- Purpose: hold a plastic pad level, ahead of a rover's front wall.
- Datum: the wall's mounting face is x = 0, the vehicle's middle is y = 0, and the pad's underside is z = 0.
- Wall: two M5 screws along x at y = ±10, z = −25.
- Pad: 66 x 70 x 8 mm, reaching to x = 59, with M3 screws from above at x = 17 and 37, y = ±29.
- Suspension arms stand on both sides. Measured to sharp corners, they leave 46 mm between them at the wall and 62 mm at their ends, x = 19; a 7 mm radius at each root leaves 36.7 mm of the wall flat; their tops are at z = −13.
- Load: a hand's push of 50 N down on the pad's front edge.
- Two a year, used outdoors.

The pad is wider than the gap between the arms, so the bracket must be narrow below and wide on top. One folded sheet does this: a web on the wall, two cheeks forward, and a tab outward from each cheek. It is laser cut and bent from 1.52 mm 5052-H32.

Across the cheeks it measures 42 mm, against the 46 mm between the arms at the wall. Between its bends the web is flat over 35.8 mm, so it just seats between the radii at the arms' roots, with 0.5 mm to spare on each side. The tabs spread to 70 mm above the arms and carry pressed-in M3 nuts, since a spanner would hardly reach beneath. They start 8 mm from the wall, clear of the cheek bends.

The push makes 50 x 59 = 2950 N mm. Two cheeks about 30 deep have a modulus of 456 mm³ together, so they see 6.5 MPa. The web's lower edge lies 9 mm under the screws, which then pull 164 N each. The cheeks' front edges slope back toward the bottom.

The part in CadQuery (millimetres):

```python
"""Nose bracket, lying on its web: x is the rover's y, y the height over its floor, and z runs forward from the wall's face.

The pad's underside lies at y = 446. NOSE_X and NOSE_SCREWS count forward from the rover's middle, where the wall's face is at 191.135.
"""

import cadquery as cq

PAN_T = 1.52
TRAY_T = 3.04
PAN_BEND = 1.6
BODY_X = 181
LID_Z = 446
WALL_X = BODY_X - TRAY_T
MID_SCREW_Y = 10
LONG_SCREW_Z = (297, 421)
TOP_RAIL_T = 3.175
NOSE_W, NOSE_Z, NOSE_X, NOSE_PAD, NOSE_SCREWS = 42, 412, (222, 236, 250), (66, 70, 8), [(x, y) for x in (208, 228) for y in (-29, 29)]
LINK_BLOCK_WEB = 10
CLEAR = {3: 3.4, 4: 4.5, 5: 5.5, 8: 8.2}
CLINCH_HOLE = {3: 4.2, 4: 5.4, 5: 6.4}

RAIL_FACE = WALL_X + TOP_RAIL_T - BODY_X
NOSE_BACK = BODY_X + RAIL_FACE + LINK_BLOCK_WEB

root, front, tab = NOSE_X[0] - NOSE_BACK, NOSE_X[1] - NOSE_BACK, 8
outer_bend = PAN_BEND + PAN_T
shoulder = LID_Z - PAN_T - PAN_BEND - 1
outside, inside = NOSE_W / 2, NOSE_W / 2 - PAN_T

# Two cheeks fold forward from the web
channel = (
    cq.Workplane("YZ")
    .polyline([(NOSE_Z, 0), (shoulder, 0), (shoulder, front), (NOSE_Z, root)])
    .close()
    .extrude(NOSE_W / 2, both=True)
    .edges("|Y and <Z")
    .fillet(outer_bend)
)
hollow = (
    cq.Workplane("XY", origin=(0, NOSE_Z - 1, PAN_T))
    .box(2 * inside, shoulder - NOSE_Z + 2, front, centered=(True, False, False))
    .edges("|Y and <Z")
    .fillet(PAN_BEND)
)

# and their tops outward
pad = (
    cq.Workplane("XY", origin=(0, 0, tab))
    .moveTo(inside, shoulder)
    .lineTo(inside, LID_Z - outer_bend)
    .tangentArcPoint((inside + outer_bend, LID_Z), relative=False)
    .lineTo(NOSE_PAD[1] / 2, LID_Z)
    .lineTo(NOSE_PAD[1] / 2, LID_Z - PAN_T)
    .lineTo(outside + PAN_BEND, LID_Z - PAN_T)
    .tangentArcPoint((outside, LID_Z - outer_bend), relative=False)
    .lineTo(outside, shoulder)
    .close()
    .extrude(front - tab)
)

web_holes = (
    cq.Workplane("XY")
    .pushPoints([(s * MID_SCREW_Y, LONG_SCREW_Z[1]) for s in (1, -1)])
    .circle(CLEAR[5] / 2)
    .extrude(PAN_T)
)
pad_holes = (
    cq.Workplane("XZ", origin=(0, LID_Z, 0))
    .pushPoints([(y, x - NOSE_BACK) for x, y in NOSE_SCREWS])
    .circle(CLINCH_HOLE[3] / 2)
    .extrude(PAN_T)
)

result = (
    channel.cut(hollow)
    .union(pad)
    .union(pad.mirror("YZ"))
    .cut(web_holes)
    .cut(pad_holes)
)
```
